Twelve of these measure the liquid in a hand pipette, so we use 48,000 a year. Each must displace 20 µL per millimetre, within a fraction of a percent.

Datum: the floor of its pocket in the drive bar, with the bar at the top of its stroke; depths run downward. The pocket is 7.4 mm wide and 2.1 mm deep. A plate with a 5.4 mm hole closes it, and a rubber ring of 1 mm cord between plate and piston presses the piston home while letting it float sideways.

A greased O-ring, 5 x 1 mm, sits at 28 to 29 mm depth and must stay on the piston throughout. The cylinder's bore is at least 5.26 mm down to 49 mm, then closes to 3 mm at 51 mm. The bar travels 18 mm down, 18.5 mm at the extreme of calibration. With the pipette's handle taken off, it rises 0.5 mm above the top of its stroke. Seal drag is at most 0.55 N. The piston meets vapour, splashes and steam at 121 °C.

Displacement fixes the diameter: 20 µL per mm needs 20 mm², which is 5.05 mm. An error of 0.01 mm is already 0.4% of volume, so the shank is ground. The O-ring wants that smooth surface too. Stainless 316 stands the splashes and steam, and passivation cleans the surface after grinding.

The length is 30.5 mm. At the top of the stroke 1.5 mm still reaches past the seal. With the handle off 1 mm does, and 0.3 mm of that has the full diameter. At the bottom the end stands at 48.5 mm, and at the extreme of calibration at 49 mm, just where the bore begins to close.

A head of 6.8 x 1.3 mm lets the bar pull as well as push. It leaves 0.3 mm a side in the pocket, more than the 0.17 mm that the plate's hole allows the piston to centre in its seal, and 0.8 mm of depth to squeeze the rubber ring.

Turning the shank out of 6.8 mm bar would waste nearly half the steel. At 48,000 a year the head is upset from wire in two blows. The lower end has a 0.7 mm long taper to enter the seal without cutting it.

The model, in build123d:

```python
"""Piston. X runs up from its lower end, at 0, to the top of its head, at 30.5, which lies on the pocket's floor."""

from build123d import *

PISTON_D = 5.05
PISTON_L, PISTON_HEAD_D, PISTON_HEAD_T = 30.5, 6.8, 1.3


def turned(*outline, mode=Mode.ADD, at=Pos()):
    """Revolves an outline of (x, radius) about the X axis."""
    with BuildSketch() as section:
        Polygon(*outline, align=None)
    return add_solid(at * revolve(section.sketch, Axis.X, mode=Mode.PRIVATE), mode)


def add_solid(solid, mode):
    return solid if mode == Mode.PRIVATE else add(solid, mode=mode)


def piston_outline(radius=PISTON_D / 2):
    neck, head = PISTON_L - PISTON_HEAD_T, PISTON_HEAD_D / 2
    return [(0, 0), (0, radius - 0.3), (0.7, radius), (neck, radius), (neck, head), (PISTON_L - 0.3, head), (PISTON_L, head - 0.3), (PISTON_L, 0)]


with BuildPart() as piston:
    turned(*piston_outline())

result = piston.part
```
